Four posts hang from a robot's lift frame and keep its deck from shifting when the robot brakes.

Heights above the floor, deck down: the post's seat under the frame is at 250.5 mm. The guide block reaches from 180 to 230 mm, with a 26 mm bore for a plain bush. The bush holds the post between 234 and 250 mm. The stroke is 60 mm. At its top, a 4 mm stop washer on the post's lower end must meet the block's underside. An M8 screw passes through a 10 mm hole in the frame into the post's top; the washer also takes an M8 screw.

Braking down a ramp puts up to 390 N sideways on one post, worst with the deck up. If an end switch fails, the lift pulls 7 kN against the stops, perhaps all on one post. No greasing. Annual quantity 800.

With the deck raised, the bush pushes 68.5 mm below the seat: 390 × 68.5 = 27 Nm. A 20 mm post sees 34 MPa from that, and leaves 3 mm of wall for the bush in a 26 mm bore.

The running surface must be hard and smooth without grease, so I take hardened ground shafting. It is only faced, chamfered 1 mm and tapped; the ground diameter is left alone.

The washer has to meet the block at 180 mm after 60 mm of stroke, so the post ends at 120 mm. From the seat at 250.5 mm that makes 130.5 mm.

Both ends have M8 threads 16 mm deep. The top screw must keep the end face shut. The face bears from the frame's 10 mm hole out to the chamfer at 18 mm, so its edge starts to lift when the moment exceeds the preload times (18² + 10²) / (8 × 18) = 2.94 mm. 27 Nm over 2.94 mm is 9.2 kN, a little over half of the 17 kN or so that a fully tightened M8 of class 8.8 gives. In the lower screw, 7 kN gives 7,000 / 36.6 = 191 MPa.

CAD program (FreeCAD, mm):

```python
"""Guide post, upright. z = 0 is its lower end, 120 mm above the floor with the deck down."""

import FreeCAD as App
import Part
from FreeCAD import Vector

DECK_Z = 262
STROKE = 60
POST_D = 20
GUIDE_Z = (180, 230)
LIFT_T = 12
POST_SKIM = 0.5
LIFT_Z, POST_Z = DECK_Z - LIFT_T, GUIDE_Z[0] - STROKE


def disc(d, z0, z1):
    """Feature: a round boss or bore on the z axis."""
    return Part.makeCylinder(d / 2, abs(z1 - z0), Vector(0, 0, min(z0, z1)))


length = LIFT_Z + POST_SKIM - POST_Z
part = disc(POST_D, 0, length)
part = part.makeChamfer(1, [e for e in part.Edges if isinstance(e.Curve, Part.Circle)])
part = part.cut(disc(8, 0, 16))
part = part.cut(disc(8, length - 16, length))

result = part
Part.show(result)
```
